- The outer half of a split rim for a small lug tyre, 13 x 5.00-6, with an inner tube.
- Datum: the plane where both halves meet; distances run outward along the axle.
- Tyre: bead seat 152 across; the bead's outer side lies at 40 on the seat and at 43.6 on a diameter of 178.
- Hub: a boss of 49.9 centres the rim, and four M8 bolts on a 72 circle hold the wheel.
- The halves must stay together, with the tyre inflated, while the wheel is off. For this the hub has four holes of 11 on the same circle, midway between the bolts and 12 deep, on the inner half's side.
- The tube's TR13 valve needs an 11.5 hole and must be reached from outside.
- Loads: 590 N on the wheel, 80 N m of torque.
- Stones, mud and water.
- Eight a year.

Pressing would need a die, which eight pieces a year don't repay. Spinning over one mandrel gives the same dished shell in 2 mm DC01, a soft steel that takes the bends.

The flat middle has a 50.2 hole for the hub's boss. Farther out the sheet steps 16 outward. With the mirrored inner half this leaves a well 32 wide for the tube. The 11.5 valve hole sits in that step, 63 from the axis, so the stem points outward.

From there the sheet forms the 152 bead seat and ends in a flange 178 across, which holds the bead sideways.

Four 9 mm holes on the 72 circle pass the wheel bolts. Between them four 5 mm holes take pressed-in studs, whose nuts disappear in the hub's holes. So the wheel comes off inflated. The holes are drilled after spinning, and powder coat protects the steel.

CAD program (CadQuery, mm):

```python
"""Rim half. The outer half, with the studs and the valve."""

import math
import cadquery as cq


def polar(r, angle):
    return r * math.cos(math.radians(angle)), r * math.sin(math.radians(angle))


def circle_of(count, d, start=0):
    return [polar(d / 2, start + k * 360 / count) for k in range(count)]


CLEAR = {3: 3.4, 4: 4.5, 5: 5.5, 6: 6.6, 8: 9}
STUD_D = 5
RIM_T, RIM_R = 2, 4
RIM = [(25.1, RIM_T), (50, RIM_T), (51, 18), (73.6, 18), (74, 42), (89, 46)]  # dished face; bead seat 152
WHEEL_BOLTS = circle_of(4, 72, 45)
VALVE_R, VALVE_D = 63, 11.5  # for a TR13 stem
RIM_STUDS = circle_of(4, 72)
UP = cq.Vector(0, 0, 1)


def outline(points):
    """A sketch through corners (x, y), rounded where a third number gives a radius."""
    corners = [p[:2] for p in points]
    sketch = cq.Sketch().polygon(corners + corners[:1])
    for x, y, radius in points:
        if radius:
            sketch = sketch.reset().vertices(cq.selectors.NearestToPointSelector((x, y, 0))).fillet(radius)
    return sketch.reset()


def turned(profile):
    """A profile (radius, z) revolved about z."""
    return cq.Workplane("XZ").placeSketch(outline(profile)).revolve(360, (0, 0, 0), (0, 1, 0))


def holes(body, d, points, z, depth):
    tools = cq.Workplane("XY", origin=(0, 0, z)).pushPoints(points).circle(d / 2).extrude(depth)
    return body.cut(tools)


def strip(points, t, r):
    """The section of sheet that lies left of a line of corners, bent to the inner radius r."""
    line = [cq.Vector(*p) for p in points]
    ways = [(b - a).normalized() for a, b in zip(line, line[1:])]
    near, far = [], []
    for p, a, b in zip(line, ways[:1] + ways, ways + ways[-1:]):
        q, turn = p + UP.cross(a + b) * (t / (1 + a.dot(b))), a.cross(b).z
        radii = (0, 0) if abs(turn) < 1e-9 else (r + t, r) if turn > 0 else (r, r + t)
        near.append((p.x, p.y, radii[0]))
        far.append((q.x, q.y, radii[1]))
    return near + far[::-1]


def rim_dish(stud_hole):
    dish = turned(strip(RIM[::-1], RIM_T, RIM_R))
    dish = holes(dish, CLEAR[8], WHEEL_BOLTS, 0, RIM_T)
    return holes(dish, stud_hole, RIM_STUDS, 0, RIM_T)


result = holes(rim_dish(STUD_D), VALVE_D, [(0, VALVE_R)], 10, 12)
```
